At each end of its travel, the elbow of a robot arm needs something that catches it. In normal use, or when the drive runs against the stop, the part must stay unharmed: 1,500 N m from the drive and 365 from the weight, at a radius of 104 mm. In a crash at full speed it must soak up 550 J, may be ruined, and should then be quick to replace.

It stands on the flat end of a steel block, on an M4 thread 8 deep. A cast-iron dog comes onto its free end, and must be met 36 mm from the block. The dog's face is as cast, and its draft leans it 1.4° from square. The turning hub passes 12 mm from the thread's axis, so keep within a radius of 11. Light splashes reach it. Two per robot, 600 a year.

Both demands come down to one wall section: strong enough to hold 1,865 / 0.104 = 17.9 kN, weak enough to fold in a crash. A thin cup does that; a solid plug of the same diameter would push on the block nearly twice as hard.

I turn it from 6063-T6 bar, which is ductile. At Ø16 with a 2.5 mm wall the section is 106 mm², so the steady load makes 169 MPa against a typical yield of 215. The chamfered tip has only 82 mm² and sees 219 MPa, so its edge may be marked. Both figures need a dog that lands square. Left as cast, its draft leaves a gap of 0.37 mm across the Ø15 tip, and the steady load shortens the cup by only 0.08 mm, so one side takes the load and yields: the cup doesn't stay unharmed. So I ask the dog's designer to have its two faces milled over their full height, square to the cups within 0.02 mm across the tip. That much adds some 20 MPa on one side of the wall, and 190 MPa is still under the yield. The milled faces should lie where the cast ones would first touch the cups, so that the elbow stops at the same angle. A corner left at the hub may be R4 at most, as the tip comes within 4.5 mm of the hub. The casting needs 3 mm of machining stock on both faces, since a thin cut wouldn't clean them up. The cup's own tip is flat and square to suit. In a crash I expect it to fold by about 19 of its 36 mm at some 29.5 kN, which is 560 J against the 550. There is hardly any margin, so this has to be tested.

The floor is 3 mm thick with a Ø4.5 hole. The M4 screw's head lies inside the Ø11 bore and ends 7 mm above the block, well below the 17 mm that remain after a crash. One screw changes the cup.

CAD program (OpenSCAD, mm):

```openscad
// J3 buffer.

$fn = 96;

BUFFER_L = 36;
BUFFER_FLOOR = 3;
LEAD = 0.5;  // lead-in chamfer
CLEAR = 4.5;  // clearance hole of the M4 bolt

// A cup of soft aluminium
d = 16;
wall = 2.5;

bolt = CLEAR / 2;
bore = d / 2 - wall;

module outside() {
    polygon([
        [0, 0],
        [d / 2, 0],
        [d / 2, BUFFER_L - LEAD],
        [d / 2 - LEAD, BUFFER_L],
        [0, BUFFER_L]
    ]);
}

module buffer() {
    eps = 0.01;
    rotate_extrude()
        difference() {
            outside();
            translate([-eps, -eps])
                square([bolt + eps, BUFFER_L + 2 * eps]);
            translate([-eps, BUFFER_FLOOR])
                square([bore + eps, BUFFER_L - BUFFER_FLOOR + eps]);
        }
}

buffer();
```
